- Cross-member in a rescue robot's body. It ties the two side walls together and carries batteries and electronics.
- Datum: swing axis at the middle plane; x forward, y left, z up.
- Walls: inner faces at y ±120, with holes for M4 screws at x ±62, z 118.
- Two battery packs, 126 × 66 mm and 1.75 kg each, centred at x 7.5, y ±85. Their feet stand at z 122, and they slide out forwards. Foam pads under the roof and on the closed front panel press them down and back.
- Above: two board stacks at y ±26, each 84 × 48 with M3 holes on 72 × 34.
- Below: a controller on the centre, M3 holes on 44 × 74; two relays at (−63, 74) and (−30, 74), holes 40 apart along y; a fuse block at (−48, −82), holes 56 apart along y.
- Leads pass up and down ahead of and behind the boards.
- The body works at any tilt. One a year.

One flat plate can do all of this, so I cut it from 10 mm aluminium plate, 152 × 240 mm, with its ends bearing on both walls.

The packs stand in recesses 2 mm deep. These hold them sideways and at the back, and run out through the front edge so that the packs slide free. That puts the plate's top at z 124 and its underside at 114. Under a recess 8 mm remains, whose middle is z 118, exactly where the wall screws come in. Each M4 thread so has at least 2 mm of metal above and below it.

Two slots of 20 × 88 mm at x ±61 pass the leads. They start 9 mm beyond the boards' ends and stop short of the packs. Most M3 holes are tapped right through, which is simpler than tapping them blind. But four of them, two for the relay at x −30 and two for the fuse block, lie under the packs, where the plate is 8 mm thick. If they went through, a screw that reaches further in would press into a battery: an M3 × 45 in the fuse block, which is 34 mm high, would reach 11 mm in and stand 3 mm into the pack. So these four are blind, threaded 6 mm deep from below. The drill goes 7 mm deep and its point 0.75 mm further, which still leaves the recess's floor whole.

M3 × 8 through the relay's 2 mm ears and M3 × 40 through the fuse block, each with a 0.5 mm washer under its head, reach 5.5 mm in. The last 0.5 mm of thread allows for screws that are a little long. A screw of the next length jams at the thread's end with its head still loose, and can't get to the battery.

The part in CadQuery (millimetres):

```python
"""Shelf."""

import cadquery as cq

METRIC = {
    2: (0.4, 2.4, 4.4, 3.8, 1.5),
    2.5: (0.45, 2.9, 5, 4.5, 2),
    3: (0.5, 3.4, 6.5, 5.5, 2.5),
    4: (0.7, 4.5, 8, 7, 3),
    5: (0.8, 5.5, 10, 8.5, 4),
    6: (1, 6.6, 11, 10, 5),
    8: (1.25, 9, 15, 13, 6),
}
BOARD_HOLES = (72, 34)
EAR_PITCH = 40
FUSE_BLOCK_PITCH = 56
BODY_PACK, BODY_PACK_X, BODY_PACK_Y, BODY_PACK_SEAT, PACK_CORNER = (126, 66, 100), 7.5, 85, 2, 7  # they slide out at the front
CONTROLLER_HOLES = (44, 74)
BODY_BOARD_Y, BODY_RELAY_AT, BODY_TIMER_AT, BODY_FUSE_AT = 26, (-63, 74), (-30, 74), (-48, -82)
BODY_HALF = 132
SIDE_T = 12
SHELF_Z, SHELF_T, SHELF_HALF, SHELF_SCREW_X, SHELF_SCREW_Z = 114, 10, 76, 62, 118
SHELF_SLOT_X, SHELF_SLOT = 61, (20, 88)
SIDE_IN = BODY_HALF - SIDE_T
SHELF_TOP = SHELF_Z + SHELF_T
BODY_PACK_Z = SHELF_TOP - BODY_PACK_SEAT


def corners(length, width, centre=(0, 0)):
    return [(centre[0] + x * length / 2, centre[1] + y * width / 2) for x in (-1, 1) for y in (-1, 1)]


def pair(centre, pitch):
    """Two screws in a row along y."""
    return [(centre[0], centre[1] + side * pitch / 2) for side in (-1, 1)]


def drill(plane, points, diameter, depth):
    return plane.pushPoints(points).circle(diameter / 2).extrude(depth)


def tap(plane, points, m, depth):
    """Blind tapped holes; the tap drill goes two pitches deeper."""
    pitch = METRIC[m][0]
    return drill(plane, points, m, depth).union(drill(plane, points, m - pitch, depth + 2 * pitch))


BOARD_SCREWS = corners(*BOARD_HOLES, (0, -BODY_BOARD_Y)) + corners(*BOARD_HOLES, (0, BODY_BOARD_Y))
SHELF_SCREWS = [(side * SHELF_SCREW_X, SHELF_SCREW_Z) for side in (-1, 1)]

underside = cq.Workplane("XY", origin=(0, 0, SHELF_Z))
end = cq.Workplane("XZ", origin=(0, SIDE_IN, 0))

# seats of the packs, open to the front
pack_seats = (
    cq.Workplane("XY", origin=(0, 0, BODY_PACK_Z))
    .pushPoints([(BODY_PACK_X - BODY_PACK[0] / 2, side * BODY_PACK_Y) for side in (-1, 1)])
    .box(2 * SHELF_HALF, BODY_PACK[1] + 0.6, BODY_PACK_SEAT, centered=(False, True, False))
    .edges("|Z")
    .fillet(PACK_CORNER)
)
slots = (
    underside.pushPoints([(-SHELF_SLOT_X, 0), (SHELF_SLOT_X, 0)])
    .box(*SHELF_SLOT, SHELF_T, centered=(True, True, False))
    .edges("|Z")
    .fillet(7)
)
through_holes = drill(
    underside,
    BOARD_SCREWS + corners(*CONTROLLER_HOLES) + pair(BODY_RELAY_AT, EAR_PITCH),
    3,
    SHELF_T,
)
# blind, since the packs stand over them
blind_holes = tap(underside, pair(BODY_TIMER_AT, EAR_PITCH) + pair(BODY_FUSE_AT, FUSE_BLOCK_PITCH), 3, 6)
end_holes = tap(end, SHELF_SCREWS, 4, 10)

shelf = (
    underside.box(2 * SHELF_HALF, 2 * SIDE_IN, SHELF_T, centered=(True, True, False))
    .cut(pack_seats)
    .cut(slots)
    .cut(through_holes)
    .cut(blind_holes)
    .cut(end_holes)
    .cut(end_holes.mirror("XZ"))
)

result = shelf
```
